An indoor robot's hub motor must move straight up and down on two fixed rods. Design the piece that carries it; 600 are needed a year. Heights are from the axle's centre, with the wheel level.

- Rods: 12 mm, upright, 45 mm ahead of and behind the axle. They run in ball bushes 21 mm outside, 57 mm long.
- Axle: 16 mm with flats 14 mm apart, lying level. Its 20 mm shoulder stops 15 mm outboard of the rods' plane; its end lies 19 mm inboard.
- A cap presses the axle up from below, with M5 screws 8 mm either side of the rods' plane and 16 mm ahead and behind.
- Spring: 22 mm across, 60 mm long when level, pressing down from a bridge at +79 mm.
- Travel: 12 mm each way, ending on rubber faces at -7 and +77 mm.
- Loads: 110 N at a tyre 65 mm outboard; 12 N m motor torque.

The rubber faces are 84 mm apart and the travel takes 24 mm, so the body is 60 mm high. That just holds the 57 mm bushes above a 3 mm floor, with 14 mm holes for the rods.

I mill it from 6061-T6 aluminium, which keeps the sprung wheel light and lets bores and axle seat be cut true to each other. A block 30 × 120 mm leaves 4.5 mm of wall round each bush. The seats are bored to 21.03 mm for retaining compound, since a press fit could squeeze the bushes onto their balls. A 0.5 mm lead-in helps them enter.

The axle's upper flat sits in a groove 2 mm deep. At the block's lower face the axle is 12.5 mm wide, so the groove is 13 mm. The spring sinks into a 23 mm pocket, 46 mm deep, which brings its foot to +19 mm and leaves 12 mm of metal over the axle. Four M5 threads, 12 mm deep, take the cap.

CAD program (CadQuery, mm):

```python
"""Wheel slide. Carries a hub motor straight up and down, so that drive and brake leave the tyre's load alone. Its origin is the middle of the lower face, 5 mm above the axle's centre; the axle's seat lies 2 mm above the origin. SLIDE_Z, ROD_TOP and SPRING_Z are heights over the ground, where the axle's centre lies at 85."""

import cadquery as cq


def corners(x, y):
    return [(i * x, k * y) for i in SIDES for k in SIDES]


UP = (True, True, False)
PITCH = {3: 0.5, 4: 0.7, 5: 0.8, 6: 1, 8: 1.25}
TAP_DRILL = {3: 2.5, 4: 3.3, 5: 4.2, 6: 5, 8: 6.8}
SIDES = (1, -1)  # the robot's left, then its right
SLIDE_Z = 90
SLIDE_W = 30
SLIDE_L = 120
SLIDE_H = 60
AXLE_SEAT = (13, 2)
CAP_SCREWS = corners(8, 16)
ROD_AT = [(0, 45), (0, -45)]
ROD_PASSAGE = 14
BUSH_L = 57
BUSH_SEAT = 21.03
LEAD_IN = 0.5
TRAVEL = 12
BUFFER_T = 2
ROD_TOP = SLIDE_Z + SLIDE_H + TRAVEL + BUFFER_T
SPRING_L = 60
SPRING_POCKET = 23
SPRING_Z = ROD_TOP - SPRING_L


def tapped(points, d, depth):
    """Blind tapped holes up from the lower face, with their tap drill's run-on."""
    holes = cq.Workplane("XY").pushPoints(points).circle(d / 2).extrude(depth)
    drilled = cq.Workplane("XY").pushPoints(points).circle(TAP_DRILL[d] / 2).extrude(depth + 3 * PITCH[d])
    return holes.union(drilled)


slide = (
    cq.Workplane("XY")
    .box(SLIDE_W, SLIDE_L, SLIDE_H, centered=UP)
    .cut(cq.Workplane("XY").box(SLIDE_W, *AXLE_SEAT, centered=UP))
    .faces(">Z")
    .workplane(origin=(0, 0, SLIDE_H))
    .pushPoints(ROD_AT)
    .cboreHole(ROD_PASSAGE, BUSH_SEAT, BUSH_L)
    .faces(">Z")
    .edges("%CIRCLE")
    .chamfer(LEAD_IN)
    .faces(">Z")
    .workplane(origin=(0, 0, SLIDE_H))
    .hole(SPRING_POCKET, SLIDE_Z + SLIDE_H - SPRING_Z)
    .cut(tapped(CAP_SCREWS, 5, 12))
)

result = slide
```
